A servo motor drives a robot's elbow gear through a hole in the arm's wall. The motor is too big for the hole, and its flange screws don't match the arm's, so an adapter goes between. Motor, adapter and gear hub must go in and come out as one. 800 a year.

Datum: motor axis, motor face at z = 0, gear toward +z.
- Motor: 60 mm square, pilot Ø50 x 3 mm, clearance holes for four M5 on Ø70 at 45°, weight 1.15 kg.
- Arm wall: seat at z 9 mm, bore Ø51 mm, 14 mm deep. Four M4 threads on Ø76 mm, at ±75° and ±105°.
- Gear hub: Ø24 mm, starting at z 4 mm.
- The motor must be centred on the bore.
- Room round the seat: Ø87 mm.
- Torque: about 2 N m at the peak. It stands above the grease, so it needs no seal.

What counts is that motor and gear share one axis. I turn the plate from 6061-T6 bar, so that both centring diameters come from the lathe: a Ø50 mm recess, 4 mm deep, for the motor's 3 mm pilot, and a spigot 0.03 mm under the Ø51 mm bore, 6 mm long. A Ø40 mm throat lets the hub through with 8 mm to spare all round.

The disc is 9 mm thick, as motor face and wall seat demand. That is enough to tap the M5 holes straight through, so the motor is screwed on from its own side. At Ø86 mm it fits the Ø87 mm room.

Four plain 4.5 mm holes take the arm's M4 screws. Their heads clear the motor's sides by about 3 mm, so the whole unit comes out with the motor still attached. The torque is no issue: 2 / 0.038 / 4 = 13 N on each screw.

The part in build123d (millimetres):

```python
"""Elbow motor plate."""

import math
from typing import NamedTuple
from build123d import *

class Holes(NamedTuple):
    """Upright holes of one size: they start at height z and run down (way -1) or up (way 1)."""

    d: float
    spots: list
    z: float
    depth: float
    way: int = -1
    through: bool = False


def polar(circle, count, first=0, x=0):
    """Evenly spaced places on a bolt circle."""
    turns = [math.radians(first + 360 * k / count) for k in range(count)]
    return [(x + circle / 2 * math.cos(a), circle / 2 * math.sin(a)) for a in turns]


def paired(*spots):
    """Each place and its mirror image across the middle plane."""
    return [(x, side * y) for x, y in spots for side in (1, -1)]


PITCH = {3: 0.5, 4: 0.7, 5: 0.8, 6: 1, 8: 1.25, 10: 1.5, 12: 1.75}
CLEAR = {3: 3.4, 4: 4.5, 5: 5.5, 6: 6.6, 8: 9}
DRILL_POINT = 140
FIT = 0.03  # play of a pilot, taken off the spigot
LEAD_IN = 0.5
CORD, GROOVE_W, GROOVE_DEPTH = 1.5, 2.2, 1.15  # O-rings on faces


class Servo(NamedTuple):
    frame: float
    flange: float
    length: float
    encoder: float
    pilot: float
    pilot_h: float
    circle: float
    screw: int
    shaft: float
    shaft_l: float


class Reducer(NamedTuple):
    teeth_d: float
    spline_d: float
    spline_w: float
    spline_circle: float
    spline_screw: int
    race_d: float
    ring_d: float
    ring_circle: float
    ring_screws: int
    length: float
    pilot: float
    inner_seal: float
    outer_seal: float
    cam_way: float  # bore in the wall, through which the wave generator goes in on the motor's shaft
    plate_d: float
    plate_circle: float


BIG_SERVO = Servo(60, 8, 68, 24, 50, 3, 70, 5, 14, 30)  # 400 W, standard 60 mm flange
MOTOR_SEAL = 53
ELBOW_GEAR = Reducer(50.8, 70, 8, 62, 3, 77, 100, 88, 12, 32, 72, 53.5, 77, 51, 86, 76)  # size 20
MOTOR_PLATE_T = 9
PLATE_SPIGOT, PLATE_THROAT, PLATE_SEAT, PLATE_SEAL_Z, PLATE_SCREW_TURN = 6, 40, 4, 2.5, 15


def outline(points, plane=Plane.XZ):
    """A closed polygon; on the XZ plane it is the half section of a turned piece."""
    turn = sum(a[0] * b[1] - a[1] * b[0] for a, b in zip(points, [*points[1:], points[0]]))
    with BuildSketch(plane) as figure:
        with BuildLine():
            Polyline(points if turn > 0 else points[::-1], close=True)
        make_face()
    return figure.sketch


def drill_depth(holes):
    """Depth of the full core hole under a blind thread."""
    return holes.depth + 2 * PITCH[holes.d]


def core_d(d):
    return round(d - PITCH[d], 1)


def aimed(holes):
    return [Location((x, y, holes.z), (0 if holes.way > 0 else 180, 0, 0)) for x, y in holes.spots]


def cut(profile, places):
    """A turned form at each place, to be taken out of a piece."""
    with BuildPart() as form:
        revolve(outline(profile), Axis.Z)
    return [form.part.moved(place) for place in places]


def tap(holes, places=None):
    """Threads at their major diameter; a blind one ends in its core hole and the drill's point."""
    r, core = holes.d / 2, core_d(holes.d) / 2
    if holes.through:
        profile = [(0, -0.1), (r, -0.1), (r, holes.depth + 1), (0, holes.depth + 1)]
    else:
        end = drill_depth(holes)
        profile = [(0, -0.1), (r, -0.1), (r, holes.depth), (core, holes.depth), (core, end), (0, end + core / math.tan(math.radians(DRILL_POINT / 2)))]
    add(cut(profile, places or aimed(holes)), mode=Mode.SUBTRACT)


def drill(holes):
    add(cut([(0, -0.1), (holes.d / 2, -0.1), (holes.d / 2, holes.depth + holes.through), (0, holes.depth + holes.through)], aimed(holes)), mode=Mode.SUBTRACT)


def bore(d, x, z, depth, way=-1, lead_in=LEAD_IN):
    """A seat with a flat floor and a chamfered mouth."""
    mouth = [(d / 2 + lead_in, 0), (d / 2, lead_in)] if lead_in else [(d / 2, 0)]
    add(cut([(0, 0), *mouth, (d / 2, depth), (0, depth)], aimed(Holes(d, [(x, 0)], z, depth, way))), mode=Mode.SUBTRACT)


def groove_of(ring_bore):
    """Inner and outer diameter of an O-ring's groove."""
    return ring_bore + CORD - GROOVE_W, ring_bore + CORD + GROOVE_W


def seal_groove(ring_bore, x, z, way=-1):
    inside, outside = (d / 2 for d in groove_of(ring_bore))
    add(cut([(inside, -0.1), (outside, -0.1), (outside, GROOVE_DEPTH), (inside, GROOVE_DEPTH)], aimed(Holes(0, [(x, 0)], z, 0, way))), mode=Mode.SUBTRACT)


def plate_spots(gear):
    """The screws of a motor plate, two on each side of the motor."""
    return paired(*[polar(gear.plate_circle, 1, 90 + k * PLATE_SCREW_TURN)[0] for k in (-1, 1)])


MOTOR_TAPS = Holes(BIG_SERVO.screw, polar(BIG_SERVO.circle, 4, 45), 0, MOTOR_PLATE_T, 1, True)


def tube(inside, outside, z0, z1):
    with BuildPart() as ring:
        revolve(outline([(inside / 2, z0), (outside / 2, z0), (outside / 2, z1), (inside / 2, z1)]), Axis.Z)
    return ring.part


gear = ELBOW_GEAR
sealed = False

outer, spigot, top = gear.plate_d / 2, (gear.cam_way - FIT) / 2, MOTOR_PLATE_T + PLATE_SPIGOT
with BuildPart() as disc:
    revolve(outline([(PLATE_THROAT / 2, 0), (outer, 0), (outer, MOTOR_PLATE_T), (spigot, MOTOR_PLATE_T), (spigot, top - LEAD_IN), (spigot - LEAD_IN, top), (PLATE_THROAT / 2, top)]), Axis.Z)
    bore(BIG_SERVO.pilot, 0, 0, PLATE_SEAT, 1)
    tap(MOTOR_TAPS)
    drill(Holes(CLEAR[4], plate_spots(gear), 0, MOTOR_PLATE_T, 1, True))
    if sealed:
        seal_groove(MOTOR_SEAL, 0, 0, 1)
        z = MOTOR_PLATE_T + PLATE_SEAL_Z
        add(tube(gear.cam_way - 2 * GROOVE_DEPTH, gear.cam_way, z - GROOVE_W / 2, z + GROOVE_W / 2), mode=Mode.SUBTRACT)

result = disc.part
```
